- Job: foot of a steel column that carries one end of an overhead loader's beam.
- Datum: centre of the jack pattern, top face; x points forward, y along the beam.
- Four levelling jacks, M36 × 2, screw through at x ±255, y ±205. Each has a 68 mm sole below and a 72 mm lock ring above.
- A 175 mm square tube is welded on top, centred at x −92.5. A box foot as wide as the tube continues forward to x 195.
- Stiffening ribs stand on the plate out to x −290, x 305 and y ±197.5.
- Load: 2.2 kN m tipping along the beam, at a drive's peak force.
- Indoors, in coolant mist; fitters handle it.
- 120 a year.

The plate must spread a tipping moment to four jacks and give them thread. The moment puts 2.2 / 0.41 = 5.4 kN on each pair of jacks, 117.5 mm outside the tube wall. Even if only the tube's 175 mm of width works, 25 mm of S235 sees 35 MPa. The thickness serves the jacks more: it lets about 22 mm of each jack's M36 × 2 thread engage.

At 620 × 520 mm the plate reaches 5 mm past the front rib, which leaves room for its weld, and keeps 37 mm of steel between each jack hole and the edges.

It is cut by laser with pilot holes. Through these it is screwed down while its outer edges are chamfered 0.5 mm. The holes are then opened on the radial drill and tapped, since a laser edge is no base for a thread. Corners have a 10 mm radius. It is painted after welding.

CAD program (OpenSCAD, mm):

```openscad
// Base plate. The origin is in the middle of its underside; the brief's datum, the top face, is at z = 25.

$fn = 96;

EDGE_BREAK = 0.5;
BASE = [620, 520, 25];
ANCHOR_PATTERN = [510, 410];
BASE_CORNER_R = 10;
FOOT_JACK_D = 36;

eps = 0.01;

function pair(span) = [-span / 2, span / 2];
function four(along, across) = [for (x = pair(along), y = pair(across)) [x, y]];

ANCHOR_HOLES = four(ANCHOR_PATTERN[0], ANCHOR_PATTERN[1]);

// Round holes through the thickness, one at each point.
module pierce(points, d, thickness) {
    for (p = points)
        translate([p[0], p[1], -eps])
            cylinder(d = d, h = thickness + 2 * eps);
}

// A rectangle with rounded corners, drawn in by inset on all sides.
module rectangle(length, width, radius, inset = 0) {
    offset(r = radius - inset)
        square([length - 2 * radius, width - 2 * radius], center = true);
}

// A rounded plate with all edges of its top and bottom faces chamfered.
module plate(size, radius) {
    hull() {
        linear_extrude(height = size[2])
            rectangle(size[0], size[1], radius, EDGE_BREAK);
        translate([0, 0, EDGE_BREAK])
            linear_extrude(height = size[2] - 2 * EDGE_BREAK)
                rectangle(size[0], size[1], radius);
    }
}

module base_plate() {
    difference() {
        plate(BASE, BASE_CORNER_R);
        pierce(ANCHOR_HOLES, FOOT_JACK_D, BASE[2]);
    }
}

base_plate();
```
